Rain must not enter the electronics bay of a drone between its body and its removable canopy. Design the seal for that seam.

- Both rims follow one outline: straight flanks at x = ±193 between end arcs through y = -172 and y = 192; the arcs meet the flanks at y = ±108, with corners of 30 mm radius.
- The body's rim is 2.3 mm wide and the canopy's 2.65 mm, both measured inward from the outline. Both are formed plastic, and may lie a little out of line or wavy.
- Six notches for the arms, each 60 mm wide, break the body's rim: one in the middle of each flank and two in each end arc. A foam seal round the arm fills each notch up to the rim; over the top of the arm, 18 mm of its foam is held in a height of 15 mm.
- Four screws set the gap between the rims at 2 mm. They are far apart, so the seal must not push hard.
- Nothing may stand out beyond the outline.
- The canopy comes off for service, and the seal then stays on the body.
- -20 to 50 °C. 80 a year.

Formed rims that are held at only four places need a soft seal, so I choose closed-cell foam; open-cell foam would soak up the rain and let it through. A solid rubber strip would bow the canopy between its screws. The foam is 3 mm thick and is squeezed to the 2 mm gap, by a third, which leaves some travel for waves in the rims. Over the six notches the ring lies on the arms' seals, which give with it. There 18 + 3 = 21 mm of free foam shares 15 + 2 = 17 mm, so with foams of like stiffness the ring is squeezed by 19% at best. That is light for a seal, so these six places must be hosed on the first body before more are made.

It is one closed ring cut from sheet, so no butt joint can leak. The outer edge follows the common outline and stays flush with the body. The band is 7 mm wide, well over the rims' 2.3 and 2.65 mm; the surplus lies inside, where it still catches a rim that sits inward of its place, and it makes the ring easier to handle. It is bonded to the body's rim and stays there when the canopy is lifted.

The model, in build123d:

```python
"""Canopy gasket."""

import functools
from build123d import *

BODY_X = 193
NOSE_Y, NOSE_CORNER_Y = -172, -108
TAIL_Y, TAIL_CORNER_Y = 192, 108
CORNER_R = 30
GASKET_T = 3
GASKET_W = 7
CUT = Mode.SUBTRACT
Z = Vector(0, 0, 1)


@functools.cache
def plan(inset=0):
    """The body seen from above: straight flanks between a nose arc and a tail arc."""
    with BuildSketch() as shape:
        with BuildLine():
            ThreePointArc((-BODY_X, NOSE_CORNER_Y), (0, NOSE_Y), (BODY_X, NOSE_CORNER_Y))
            Line((BODY_X, NOSE_CORNER_Y), (BODY_X, TAIL_CORNER_Y))
            ThreePointArc((BODY_X, TAIL_CORNER_Y), (0, TAIL_Y), (-BODY_X, TAIL_CORNER_Y))
            Line((-BODY_X, TAIL_CORNER_Y), (-BODY_X, NOSE_CORNER_Y))
        make_face()
        fillet(shape.vertices(), CORNER_R)
    rim = shape.face().outer_wire()
    return Face(rim.offset_2d(-inset) if inset else rim)


outer, inner = plan(), plan(GASKET_W)
with BuildPart() as gasket:
    extrude(outer, GASKET_T, dir=Z)
    extrude(inner, GASKET_T, dir=Z, mode=CUT)

result = gasket.part
```
